- Ties a measuring linkage to the first segment of a gloved finger, and carries the next crank with its sensor.
- Datum: top of the finger's cloth, z = 0; x to the tip, y to the sensor. Fingers are rounded, 18 to 24 mm wide.
- Incoming link: pivot along y at x −6, z 10.5, on a flanged bearing 3 × 7 × 3 mm centred on y = 0. The link runs between y −2 and −5.
- Outgoing crank: axis along y at x 6, z 16.5; hub 10.6 mm across, from y −3.5 to 1.5.
- Its bearings: 3 × 7 × 3 mm, outer face at y −7; 4 × 7 × 2.5 mm, outer face at y 4.5; both flanged.
- Sensor board: 10 × 10 × 0.8 mm, inner face at y 8.2, under a separate cover; a 1.2 mm lead with a 2 mm collar leaves toward −x.
- A finger strap, 10 mm wide, may be added.
- Load: 20 N along y, 33 mm out on the crank.
- 1,500 a year.

Two pivots, a sensor pod and a curved sole in one piece would need a mould with several slides. Printing in PA12 makes it whole, and reaming finishes the bearing seats.

- **Sole:** 19 × 16 mm, 1.6 mm thick, with a 13 mm inner radius that suits all the fingers through the soft cloth. It is bonded on.
- **Rear pivot:** a 3 mm web rises to a lug round the bearing. The bearing's flange sinks in from +y, away from the link.
- **Front fork:** a 3 mm cheek and the pod carry the crank's bearings, 8.75 mm apart, so the side load gives 20 × 33 / 8.75 = 75 N on each. Both are 7 mm outside and are reamed in one pass. A round clearance of 6.2 mm radius leaves 0.9 mm round the crank's hub.
- **Support:** a 2.5 mm leg at the front edge takes the fork's load down to the sole.
- **Strap:** a slot 12 × 2.8 mm crosses the web, with 3.5 mm of web left in front.

The part in build123d (millimetres):

```python
"""First saddle."""

import math
from collections import namedtuple
from build123d import *

Bearing = namedtuple("Bearing", "bore outside width flange lip inner")
F683 = Bearing(3, 7, 3, 8.1, 0.8, 4.3)
MF74 = Bearing(4, 7, 2.5, 8.2, 0.6, 4.9)
LEAD_IN = 0.3
PRESS = 0.06
LINK_T = 3
EDGE_R = 0.4
PRINTED_PLAY = 0.3
GLUE = 0.05
CHEEK_Y, CHEEK_T, CHEEK_W, CHEEK_TOP, CHEEK_R = -7, 3, 12, 6.5, 4
POD_BOSS_Y = 2
POD_BOSS_D = 9.6
POD_Y = 3.5
SEAM_Y = 4.5
BOARD_Y = 8.2
CLEVIS_FLOOR, CLEVIS_BEVEL = 6.2, 2  # under the crank's axis
ENCODER_T = 0.8
ENCODER_R = 1.5
POCKET = 10.3
SPIGOT = 11.8
CHIP_ROOM = 8.8
COLLAR_D = 2
SADDLE_T, SADDLE_W, SOLE_R = 1.6, 16, 13
FIRST_L = 19
FIRST_PIN = (-6, 10.5)
FIRST_AXIS = (6, 16.5)
FIRST_LEG = 2.5
LUG_R, STRAP_SLOT, STRAP_SLOT_H, STRAP_SLOT_Z = 5.6, 12, 2.8, 3.7
SADDLE_POD_W, SADDLE_POD_TOP, SADDLE_POD_LOW, SADDLE_POD_R = 14, 7, 10.5, 3.5


def along(y):
    """A sketch plane along the finger at y; extrusions run toward -y, away from the sensor."""
    return Plane.XZ.offset(-y)


def across(x=0, z=0, y=0):
    """A pivot's frame: its z points to +y, the sensor's side."""
    return Location((x, y, z), (-90, 0, 0))


FLIP = Rot(180, 0, 0)


def turned(*profile):
    """A solid of revolution about z, through the points (r, z)."""
    with BuildPart() as solid:
        with BuildSketch(Plane.XZ):
            with BuildLine():
                Polyline(*profile, close=True)
            make_face()
        revolve(axis=Axis.Z)
    return solid.part


def bore(d, depth, counter=0, counter_depth=0):
    """The room of a hole down from z = 0, with its lead-in and any counterbore."""
    mouth = [(counter / 2, 0), (counter / 2, -counter_depth)] if counter else []
    return turned((0, 0), *mouth, (d / 2 + LEAD_IN, -counter_depth), (d / 2, -counter_depth - LEAD_IN), (d / 2, -depth), (0, -depth))


def seat(bearing):
    """The room of a flanged bearing that lies flush with z = 0."""
    return bore(bearing.outside - PRESS, bearing.width, bearing.flange + PRINTED_PLAY, bearing.lip)


def cut(room, *places):
    for place in places:
        add(place * room, mode=Mode.SUBTRACT)


def saddle_pod_outline():
    with BuildSketch() as outline:
        with Locations((0, SADDLE_POD_TOP)):
            Rectangle(SADDLE_POD_W, SADDLE_POD_TOP + SADDLE_POD_LOW, align=(Align.CENTER, Align.MAX))
        fillet(outline.vertices().group_by(Axis.Y)[-1], SADDLE_POD_R)
        fillet(outline.vertices().group_by(Axis.Y)[0].sort_by(Axis.X)[-1], SADDLE_POD_R - 1)
    return outline.sketch


LEAD_Y = BOARD_Y - COLLAR_D / 2  # where a lead leaves its pod


def notch(width):
    """A round-bottomed notch about the origin, open toward +x."""
    with BuildSketch() as shape:
        Circle(width / 2)
        Rectangle(2 * COLLAR_D, width, align=(Align.MIN, Align.CENTER))
    return shape.sketch


def clevis(pod_outline, low):
    """Cheek, floor and pod wall, down to low under the axis. The spigot centres board and cap on the bearing"""
    with BuildPart() as fork:
        with BuildSketch(along(CHEEK_Y + CHEEK_T)) as cheek:
            with Locations((0, CHEEK_TOP)):
                Rectangle(CHEEK_W, CHEEK_TOP + low, align=(Align.CENTER, Align.MAX))
            fillet(cheek.vertices().group_by(Axis.Y)[-1], CHEEK_R)
            fillet(cheek.vertices().group_by(Axis.Y)[0], CLEVIS_BEVEL)
        extrude(amount=CHEEK_T)
        fillet(fork.faces().sort_by(Axis.Y)[0].edges().filter_by_position(Axis.Z, -CLEVIS_FLOOR, CHEEK_TOP), EDGE_R)
        with BuildSketch(along(SEAM_Y)) as floor:
            with Locations((0, -CLEVIS_FLOOR)):
                Rectangle(CHEEK_W, low - CLEVIS_FLOOR, align=(Align.CENTER, Align.MAX))
            lower = floor.vertices().group_by(Axis.Y)[0]
            fillet(lower, CLEVIS_BEVEL)
            chamfer(floor.vertices().group_by(Axis.Y)[-1], CLEVIS_BEVEL)
        extrude(amount=SEAM_Y - CHEEK_Y - CHEEK_T)
        with BuildSketch(along(SEAM_Y)):
            add(pod_outline)
        extrude(amount=SEAM_Y - POD_Y)
        with BuildSketch(along(POD_Y)):
            Circle(POD_BOSS_D / 2)
        extrude(amount=POD_Y - POD_BOSS_Y)
        with BuildSketch(along(BOARD_Y + ENCODER_T)):
            RectangleRounded(SPIGOT, SPIGOT, ENCODER_R + 0.8)
            RectangleRounded(CHIP_ROOM, CHIP_ROOM, ENCODER_R, mode=Mode.SUBTRACT)
        extrude(amount=BOARD_Y + ENCODER_T - SEAM_Y)
        with BuildSketch(along(BOARD_Y + ENCODER_T)):
            RectangleRounded(POCKET, POCKET, ENCODER_R)
        extrude(amount=ENCODER_T, mode=Mode.SUBTRACT)
        with BuildSketch(Plane.YZ):  # the bed of the lead's collar
            with Locations((LEAD_Y, 0)):
                add(notch(COLLAR_D + 2 * GLUE))
        extrude(amount=-SPIGOT, mode=Mode.SUBTRACT)
        cut(seat(MF74), across(y=SEAM_Y))
        cut(seat(F683), across(y=CHEEK_Y) * FLIP)
    return fork.part


def sole(length):
    with BuildPart() as shell:
        with BuildSketch(Plane.YZ):
            with Locations((0, -SOLE_R)):
                Circle(SOLE_R + SADDLE_T)
                Circle(SOLE_R, mode=Mode.SUBTRACT)
                Rectangle(SADDLE_W, 2 * SOLE_R, align=(Align.CENTER, Align.MIN), mode=Mode.INTERSECT)
        extrude(amount=length / 2, both=True)
        fillet(shell.edges().filter_by(Axis.X).group_by(Axis.Z)[-1], 2 * EDGE_R)
    return shell.part


def strap_slot():
    with BuildSketch() as slot:
        with Locations((0, STRAP_SLOT_Z)):
            RectangleRounded(STRAP_SLOT, STRAP_SLOT_H, 0.4)
    return slot.sketch


def lug(pin, rear, front):
    """The web that carries a bearing at pin, with a slot for a finger strap."""
    def touch(foot, way):
        reach = math.dist(foot, pin)
        angle = math.atan2(foot[1] - pin[1], foot[0] - pin[0]) + way * math.acos(LUG_R / reach)
        return pin[0] + LUG_R * math.cos(angle), pin[1] + LUG_R * math.sin(angle)

    feet = (rear, SADDLE_T / 2), (front, SADDLE_T / 2)
    with BuildPart() as web:
        with BuildSketch(along(LINK_T / 2)):
            with BuildLine():
                sides = Polyline(touch(feet[0], -1), *feet, touch(feet[1], 1))
                ThreePointArc(touch(feet[1], 1), (pin[0], pin[1] + LUG_R), touch(feet[0], -1))
            make_face()
            add(strap_slot(), mode=Mode.SUBTRACT)
        extrude(amount=LINK_T)
        fillet([edge for face in web.faces().filter_by(Axis.Y) for edge in face.outer_wire().edges().sort_by(Axis.Z)[1:]], EDGE_R)
        cut(seat(F683), across(*pin, LINK_T / 2))
    return web.part


front = FIRST_L / 2
with BuildPart() as saddle:
    with BuildSketch(Plane.YZ.offset(front)):
        with Locations(((CHEEK_Y + SADDLE_W / 2) / 2, FIRST_AXIS[1] - SADDLE_POD_LOW - 0.1)):
            Rectangle(SADDLE_W / 2 - CHEEK_Y, SOLE_R, align=(Align.CENTER, Align.MAX))
        with Locations(((CHEEK_Y + SEAM_Y) / 2, FIRST_AXIS[1] - SADDLE_POD_LOW)):
            Rectangle(SEAM_Y - CHEEK_Y, 2)
        with Locations((0, -SOLE_R)):
            Circle(SOLE_R + SADDLE_T / 2, mode=Mode.SUBTRACT)
    extrude(amount=-FIRST_LEG)
    add(sole(FIRST_L))
    add(lug(FIRST_PIN, -front, front))
    with BuildSketch(along(LINK_T / 2)):  # under the clevis the web runs on round the slot, up to the leg
        with Locations((0, SADDLE_T / 2)):
            Rectangle(front, FIRST_AXIS[1] - SADDLE_POD_LOW - SADDLE_T / 2, align=Align.MIN)
        add(strap_slot(), mode=Mode.SUBTRACT)
    extrude(amount=LINK_T)
    add(Pos(FIRST_AXIS[0], 0, FIRST_AXIS[1]) * clevis(saddle_pod_outline(), SADDLE_POD_LOW))
    with BuildSketch(along(POD_BOSS_Y)):
        with Locations(FIRST_AXIS):
            Circle(CLEVIS_FLOOR)  # room for the crank's hub
    extrude(amount=POD_BOSS_Y - CHEEK_Y - CHEEK_T, mode=Mode.SUBTRACT)

result = saddle.part
```
